A robotic mower's front rests on two trailing casters, and this fork joins the wheel of one to its swivel stem. Heights are from the ground and lengths from the stem's axis. The wheel is 70 mm across with a hub 26 mm long, and turns on a 5.94 mm axle 35 mm up and 20 mm behind the stem. The steel stem is 7.8 mm across and must stay fixed in the fork; above, the fork turns against a bush flange 15 mm across at 92 mm. A stump can push the wheel back with 90 N at axle height. Wet clippings and grit get everywhere. Volume is 80,000 a year.

Grit and clippings need a way through, so the crown's underside lies at 74 mm, 4 mm above the wheel.

The fork is injection moulded in PA6-GF30 and parted in its middle plane; one slide forms the slot and the stem's bore. The slot's draft opens it from 26 mm at the crown to 26.8 mm at the axle, which gives the hub 0.4 mm a side. The legs are 4 mm thick at the crown and 3.6 mm at the axle.

The stump's push bends the legs at the crown with 90 × 39 = 3.5 N m. Across their depth of about 29 mm that is only some 3 MPa.

The stem is pressed into a 7.72 mm bore, which runs up through a 15 mm collar. The collar's end meets the bush flange over its full width.

The part in CadQuery (millimetres):

```python
"""Caster fork."""

import math
import cadquery as cq

FLOOR_Z = 93
CASTER_R = 35
TRAIL = 20
FORK_W = 34
FORK_SLOT = 26
CROWN_Z = 74
STEM_D = 8
STEM_PLAY = 0.2
PIN_D = 6


def fork_slot():
    flare = CROWN_Z * math.tan(math.radians(0.6))
    top, bottom = FORK_SLOT / 2, FORK_SLOT / 2 + flare
    return (
        cq.Workplane("YZ", origin=(-60, 0, 0))
        .polyline([(-bottom, 0), (bottom, 0), (top, CROWN_Z), (-top, CROWN_Z)])
        .close()
        .extrude(120)
    )


def fork_bore():
    return (
        cq.Workplane("XY", origin=(0, 0, CROWN_Z - 1))
        .circle((STEM_D - STEM_PLAY - 0.08) / 2)
        .extrude(FLOOR_Z - CROWN_Z)
    )


side = [
    (-TRAIL - 12, CASTER_R - 9),
    (-TRAIL + 8, CASTER_R - 9),
    (14, CROWN_Z - 6),
    (12, CROWN_Z + 4),
    (-15, CROWN_Z + 4),
]
profile = (
    cq.Sketch()
    .polygon(side + side[:1])
    .vertices("<Y")
    .fillet(9)
    .reset()
    .vertices(">Y")
    .fillet(3)
    .reset()
    .vertices(">X")
    .fillet(15)
    .reset()
)

# each half narrows by 0.3 from the middle to its outer face
draft = math.degrees(math.atan(0.3 / (FORK_W / 2)))
half = cq.Workplane("XZ").placeSketch(profile).extrude(FORK_W / 2, taper=draft)

stem = cq.Workplane("XY", origin=(0, 0, CROWN_Z + 3)).circle(15 / 2).extrude(FLOOR_Z - CROWN_Z - 4)
pin = (
    cq.Workplane("XZ", origin=(-TRAIL, FORK_W, CASTER_R))
    .circle((PIN_D + 0.1) / 2)
    .extrude(2 * FORK_W)
)

fork = (
    half.union(half.mirror("XZ"))
    .union(stem)
    .cut(fork_slot())
    .cut(fork_bore())
    .cut(pin)
)

result = fork
```
